A blown fuse tube drops out of its cutout, swings down round a hinge and must be stopped softly before it hits the hinge bracket. Design the stop, which fits under the bracket's web. Positions are from the middle of a 6.5 mm hole, at the web's underside.

- The hole goes through 2.5 mm of steel and 3 mm of copper, with free space above. The stop is to be pushed in by hand, without tools.
- The web ends 23 mm in front. A steel plate, 32 mm wide and 5 mm thick, lies under it from 22 mm behind.
- Tube: its end is a flat ring, 34 mm outside and 14 mm inside, centred 27 mm in front. When stopped, its face is 12.2 mm below the hole and rises 5° toward the front.
- Energy of the fall: about 5 J, an estimate.
- Sun, rain and ice for decades, -40 to +40 °C.
- 20,000 a year.

The tube should land on a face, not an edge, so the underside slopes 5° like the tube's end. The block is 14 mm thick at the back and 10.2 mm at the front. About 290 mm² of the ring then meets it flat.

It is 36 mm wide, 1 mm more than the ring on each side. It ends with the web, 23 mm in front, so steel backs the rubber over its full length.

EPDM stands sun and ozone and stays elastic at -40 °C. Moulding gives block and stem in one piece.

The 6 mm stem passes through the 5.5 mm of steel and copper. Its 8 mm head tapers to 4 mm, so it can be pushed through the 6.5 mm hole and then holds behind the copper. A round stem alone would let the block turn, but its flat rear end lies 1 mm from the steel plate, which stops that after a few degrees. How well it takes the 5 J must be tested.

CAD program (OpenSCAD, mm):

```openscad
// Bumper. Its underside lies flat on the mouth of the swung-out tube.

$fn = 96;
eps = 0.01;

HINGE_U = 126;  // the reach from the insulator
HINGE_Z = 19;
LEAN = 4;
MOUTH_H = 11;
HINGE_T = 2.5;
HINGE_FLOOR = 14;
BUS_T = 3;
NOTCH_U = 79;
SWING = 171;
PLATE_L = 68;
BUMPER_U = [PLATE_L / 2 + 1, NOTCH_U];  // stops the falling tube
BUMPER_W = 36;
BUMPER_R = 2;
STEM_U = 56;
STEM_D = 6;
STEM_HEAD = [8, 4];
HOOK_Z = HINGE_Z - HINGE_FLOOR;

grip = HINGE_T + BUS_T;
head = STEM_HEAD[0];
nose = STEM_HEAD[1];
down = cos(SWING + LEAN);
back = sin(SWING + LEAN);

// Height of the sloping underside at reach u.
function under(u) = HOOK_Z + (MOUTH_H - (u - HINGE_U) * back) / down;

// A side outline, spread evenly across x; its x runs along -y.
module slab(corners, width) {
    rotate([90, 0, -90])
        linear_extrude(width, center = true)
            polygon(corners);
}

module turned(corners) {
    rotate_extrude()
        polygon(corners);
}

// The block from above, with rounded corners.
module plan() {
    offset(r = BUMPER_R)
        offset(delta = -BUMPER_R)
            translate([-BUMPER_W / 2, STEM_U - BUMPER_U[1]])
                square([BUMPER_W, BUMPER_U[1] - BUMPER_U[0]]);
}

module block() {
    u0 = BUMPER_U[0] - 1;
    u1 = BUMPER_U[1] + 1;
    depth = 1 - under(u0);

    intersection() {
        translate([0, 0, -depth])
            linear_extrude(depth)
                plan();
        slab([
            [u0 - STEM_U, under(u0)],
            [u1 - STEM_U, under(u1)],
            [u1 - STEM_U, 1],
            [u0 - STEM_U, 1]
        ], BUMPER_W + 2);
    }
}

union() {
    block();
    turned([
        [0, -eps],
        [STEM_D / 2, -eps],
        [STEM_D / 2, grip],
        [head / 2, grip],
        [head / 2, grip + 1],
        [STEM_D / 2 - 1, grip + nose],
        [0, grip + nose]
    ]);
}
```
